An aluminium steering link, 22 mm thick, turns through about 45° on a steel crank pin of 15.95 mm, and this bush keeps the two apart. The link's bore is 20 mm. Measured from the face next to the crank, the pin's root fillet takes the first 2 mm, a recess for the retaining clip takes the last 5 mm, and a grease way meets the bore at 11 mm from one side. Steering at full lock pulls with 11.1 kN. The joint lies in the open on a nose gear; 40 bushes a year.

Grease is already led to the bore, so a plain bronze bush does the job. I turn it from phosphor bronze, 20.06 mm outside for a press fit in the aluminium. The 16 mm bore is reamed again after pressing, which closes it slightly.

It fills the 15 mm between fillet and clip recess. Full length matters here: 11.1 kN over 16 × 15 mm is already 46 MPa. If it reached further toward the crank it would ride on the pin's fillet.

One 3 mm hole, 9 mm from the crank end, meets the grease way. It goes through one wall only, so the bush is pressed in with that hole facing the way.

CAD program (CadQuery, mm):

```python
"""Link bush. z = 0 is its crank end, 2 mm inside the link's face."""

import cadquery as cq

PRESS = 0.06  # interference in the link's bore
EDGE = 0.5
GREASE = 3
LINK_T = 22
LINK_PIN = 16
LINK_BUSH = 20
LINK_BUSH_L = 15
PIN_FILLET = 2


def bush(outside, bore, length):
    """A bronze bush. Its bore is reamed through again once pressed in."""
    return (
        cq.Workplane("XY")
        .circle((outside + PRESS) / 2)
        .circle(bore / 2)
        .extrude(length)
        .edges("%CIRCLE")
        .chamfer(EDGE)
    )


def cross_hole(z, d, length):
    """A hole square to Z, outward from the axis along X."""
    return cq.Workplane("YZ", origin=(0, 0, z)).circle(d / 2).extrude(length)


result = bush(LINK_BUSH, LINK_PIN, LINK_BUSH_L).cut(
    cross_hole(LINK_T / 2 - PIN_FILLET, GREASE, LINK_BUSH)
)
```
